- Fixed shelf in a sideboard's open bay, holding a row of A4 binders above another row.
- Origin: divider's face (x 0), finished front line (y 0), middle of the shelf's thickness (z 0).
- Divider and right end are 773 mm apart; the back's face is at y 422. A 1 mm strip covers the front edge.
- Floor at z −333, cabinet top at z 351; binders are 320 mm high.
- All three neighbours have 8 mm dowels reaching 18 mm into the shelf, and bolts for 15 mm cams, 34 in. At the sides: dowels y 37, 403; bolts y 101, 339. At the back: dowels x 192, 581; bolts x 256, 517.
- Load 25 kg spread evenly; sag at most 1/200 of the span.
- The upper face and front are in view. Yearly number: 200.

Sag decides the thickness. As a plain beam without help from the back, an 18 mm MDF shelf has I = 421 × 18³/12 = 204,600 mm⁴. With E = 2500 N/mm², 25 kg gives 5 × 250 × 773³/(384 × 2500 × 204,600) = 2.9 mm, and 3.5 with its own weight. The limit is 3.9, but under a standing load MDF about doubles its sag, and 7 mm would be too much: the shelf needs its rear fixing. As a plate held at both ends and along the back, with its own weight, it sags 0.0078 × 0.0009 N/mm² × 773⁴/1,335,000 N·mm = 1.9 mm at first and about 3.8 in time, just inside the limit. Below it 324 mm stays clear, which at that sag leaves 0.2 mm over the binders. With so little to spare, the first shelf is to stand loaded for a month and be measured before the rest are cut.

The board is melamine-faced and routed to 773 × 421 mm, with 1 mm left at the front for the strip. Six cam bores, 15 × 13.5 mm, are drilled from below, so the upper face has no holes and 4.5 mm of board remains above them. Both ends and the rear edge each get four 8 mm holes on a horizontal borer: two 20 deep for dowels and two 34 deep for bolts.

CAD program (CadQuery, mm):

```python
"""Open shelf. The origin is the middle of the bare board, at x 386.5, y 211.5, z 0 from the brief's datum."""

import cadquery as cq

WIDTH, DEPTH = 1600, 460
BOARD = 18
BAND = 1
BUMPER_H = 2
CASE_D = DEPTH - BOARD - BUMPER_H
INSIDE = WIDTH / 2 - BOARD
BACK_Y = CASE_D - BOARD  # the inset back stiffens the carcass and is the counterweight to the open doors
ROW_PITCH = 32
ROW_FRONT = 37
CAM_D = 15
CAM_DEPTH = 13.5
CAM_EDGE = 34
PIN_HOLE = 8
DOWEL_HOLE = 8
DOWEL_IN_EDGE = 20
DOWEL_TO_CAM, SHELF_DOWEL_IN = 2 * ROW_PITCH, 192

# A board without its bands
SHELF_W = INSIDE - BOARD / 2
SHELF_D = BACK_Y - BAND
CASE_MIDDLE = CASE_D / 2 - (BAND + BACK_Y) / 2

# Two cam pins and two dowels in each edge, by their distance from the middle of the row
END_DOWEL = CASE_D / 2 - ROW_FRONT
END_PIN = END_DOWEL - DOWEL_TO_CAM
BACK_DOWEL = SHELF_W / 2 - SHELF_DOWEL_IN
BACK_PIN = BACK_DOWEL - DOWEL_TO_CAM


def drill(plane, origin, places, diameter, depth):
    return (
        cq.Workplane(plane, origin=origin)
        .pushPoints(places)
        .circle(diameter / 2)
        .extrude(depth)
    )


# Holes in the right end, repeated in the left end
end = (SHELF_W / 2, CASE_MIDDLE, 0)
end_pins = drill("YZ", end, [(-END_PIN, 0), (END_PIN, 0)], PIN_HOLE, -CAM_EDGE)
end_dowels = drill("YZ", end, [(-END_DOWEL, 0), (END_DOWEL, 0)], DOWEL_HOLE, -DOWEL_IN_EDGE)

# Holes in the back edge
back = (0, SHELF_D / 2, 0)
back_pins = drill("XZ", back, [(-BACK_PIN, 0), (BACK_PIN, 0)], PIN_HOLE, CAM_EDGE)
back_dowels = drill("XZ", back, [(-BACK_DOWEL, 0), (BACK_DOWEL, 0)], DOWEL_HOLE, DOWEL_IN_EDGE)

# Cams, from the underside
cam_x = SHELF_W / 2 - CAM_EDGE
cam_places = [
    (side * cam_x, CASE_MIDDLE + row * END_PIN) for side in (-1, 1) for row in (-1, 1)
] + [(side * BACK_PIN, SHELF_D / 2 - CAM_EDGE) for side in (-1, 1)]
cams = drill("XY", (0, 0, -BOARD / 2), cam_places, CAM_D, CAM_DEPTH)

shelf = (
    cq.Workplane("XY")
    .box(SHELF_W, SHELF_D, BOARD)
    .cut(cams)
    .cut(end_pins.mirror("YZ", union=True))
    .cut(end_dowels.mirror("YZ", union=True))
    .cut(back_pins)
    .cut(back_dowels)
)

result = shelf
```
